The pressure setting of an air regulator must survive knocks. This part locks the setting spindle once the user has adjusted it, and also limits how far the spindle can go in.

- It runs on the spindle's M10 x 1 thread and jams on the flat top of a zinc neck, 20 mm across.
- The spindle has a 12 mm collar, which must come to rest 4.5 mm above the neck. That position sets the highest pressure.
- The user tightens it with a spanner to about 4 N m. At the highest setting only 7.5 mm is free between the neck and the handwheel above.
- It is slackened and tightened at every change of setting.
- Indoors, -10 to 60 °C.
- 20,000 a year.

A plain hexagon nut does both jobs, as lock and as stop. Its height is 4.5 mm because the collar must rest that far above the neck. That leaves 3 mm of the 7.5 mm gap free above it for getting the spanner in.

I make it 15 mm across flats. The corners then reach 17.3 mm and stay within the neck's 20 mm face. After chamfering, a 14.6 mm round face remains, wide enough to carry the 12 mm collar.

At 4 N m the nut pulls with roughly 4 / (0.2 x 0.010) = 2 kN. Spread over 89 mm² of face, that presses on the zinc with 22 MPa.

It is turned from brass hexagon bar, so the flats need no milling. Both faces have the same 30° chamfer, so it can go on either way up.

The model, in OpenSCAD:

```openscad
// Locknut.

$fn = 96;

SPINDLE_D = 10;
LOCKNUT_AF = 15;
LOCKNUT_H = 4.5;

eps = 0.01;

module locknut(d, across_flats, h) {
    r = across_flats / 2 - 0.2;
    bevel = 2 * tan(30);

    intersection() {
        translate([0, 0, -eps])
            cylinder(r = across_flats / 2 / cos(30), h = h + 2 * eps, $fn = 6);
        rotate_extrude()
            polygon([
                [d / 2, 0],
                [r, 0],
                [r + 2, bevel],
                [r + 2, h - bevel],
                [r, h],
                [d / 2, h]
            ]);
    }
}

locknut(SPINDLE_D, LOCKNUT_AF, LOCKNUT_H);
```
